- Shows the operator of a balancing machine at which angle to correct the rotor. He turns it by hand until the angle on the screen meets a fixed index.
- Datum: the spindle flange's upper face, 140 across, on which it lies.
- A nose of 99.98 rises 13 from the flange through the dial. Four M5 threads lie on a circle of 120.
- The chuck's adapter, 200 across, sits on the nose and hides everything within that circle.
- The index is a line on the machine's cover, 5 below the datum. It starts 200 from the axis and runs outward.
- It turns with the spindle at up to 2500 r/min and must add hardly any unbalance.
- Dust, oily hands and frequent wiping.
- 60 a year.

The index starts at a radius of 200, so the dial is 400 across and its scale ends 2 inside the rim. One degree is then 3.5 mm wide, easy to read while standing. Every degree has a line, and lines of 6, 10 and 14 mark ones, fives and tens. They are cut 0.3 deep, so wiping doesn't remove them.

Lines alone don't give an angle, as nothing would tell the 36 long ones apart. So the figures 0 to 350 stand at the tens, 8 high, 0.3 deep and centred on a radius of 177, just inside the lines. The longest are about 20 wide, and the tens 31 apart. Their feet point outward, so that the operator reads them upright at the index. The spindle runs clockwise seen from above, so they rise anticlockwise, the way the screen counts. 0 stands in line with a screw hole, which is fitted over the spindle's reference notch, from which the computer counts.

I take 5 mm stainless plate, which stays bare under oily hands. The laser cuts outline and scale without special tools. The rim runs at 262 x 0.2 = 52 m/s, which stresses the plate by about 7900 x 52² = 21 MPa.

Balance is the harder demand. The dial weighs 4.7 kg, so 0.01 mm off centre already gives 47 g·mm. Therefore bore and rim are milled in one set-up, and the nose centres the close bore of 100, not the screws in their 5.5 holes. The figures, which have fewer digits at the small angles, leave some 60 g·mm more, so the dial is balanced after they are cut. The screws lie under the adapter, out of sight.

The part in build123d (millimetres):

```python
"""Dial."""

from math import cos, radians, sin
from build123d import *

Z = Vector(0, 0, 1)
CUT = Mode.SUBTRACT
CLEAR = {3: 3.4, 4: 4.5, 5: 5.5, 6: 6.6, 8: 9, 10: 11, 12: 13.5}  # ISO 273 medium


def bolt_circle(d, count, start=0):
    return [(d / 2 * cos(radians(start + 360 * k / count)), d / 2 * sin(radians(start + 360 * k / count))) for k in range(count)]


DIAL_D = 400
DIAL_T = 5
TICK_W, TICK_DEPTH, TICK_RIM, TICK_LENGTHS = 0.4, 0.3, DIAL_D / 2 - 2, (6, 10, 14)  # every degree, fifth and tenth
FIGURE_H, FIGURE_R = 8, TICK_RIM - 21  # height, and radius of their middle
FIGURE_FONT = FIGURE_H / 0.72  # a figure is lower than its font's size
DIAL_SCREWS = bolt_circle(120, 4)
NOSE_D = 100
DIAL_EDGE = 0.5


def lift(points, z, at=(0, 0)):
    return [(x + at[0], y + at[1], z) for x, y in points]


def facing(points, way):
    """A place at each point, with its z along way."""
    return [Plane(p, z_dir=way).location for p in points]


def pierce(points, d):
    """Round holes in a sketch."""
    with Locations(*points):
        Circle(d / 2, mode=CUT)


def block(x0, x1, y0, y1, z0, z1, mode=Mode.ADD):
    with Locations(((x0 + x1) / 2, (y0 + y1) / 2, (z0 + z1) / 2)):
        Box(abs(x1 - x0), abs(y1 - y0), abs(z1 - z0), mode=mode)


def boss(points, way, d, length, mode=Mode.ADD):
    with Locations(*facing(points, way)):
        Cylinder(d / 2, length, align=(Align.CENTER, Align.CENTER, Align.MIN), mode=mode)


def drill(points, way, d, depth):
    boss(points, way, d, depth, CUT)


with BuildPart() as dial:
    with BuildSketch():
        Circle(DIAL_D / 2)
        pierce([(0, 0)], NOSE_D)
    extrude(amount=DIAL_T)
    chamfer(dial.edges().filter_by(GeomType.CIRCLE), DIAL_EDGE)
    drill(lift(DIAL_SCREWS, 0), Z, CLEAR[5], DIAL_T)
    for rank, length in enumerate(TICK_LENGTHS):
        with Locations(*[Rot(0, 0, a) for a in range(360) if (a % 5 == 0) + (a % 10 == 0) == rank]):
            block(TICK_RIM - length, TICK_RIM, -TICK_W / 2, TICK_W / 2, DIAL_T - TICK_DEPTH, DIAL_T + 1, CUT)
    with BuildSketch(Plane.XY.offset(DIAL_T)):  # 0 is at -y, over the reference notch; the spindle runs clockwise, so they rise anticlockwise
        for angle in range(0, 360, 10):
            with Locations(Rot(0, 0, angle) * Pos(0, -FIGURE_R, 0)):
                Text(str(angle), FIGURE_FONT, align=(Align.CENTER, Align.CENTER))
    extrude(amount=-TICK_DEPTH, mode=CUT)

result = dial.part
```
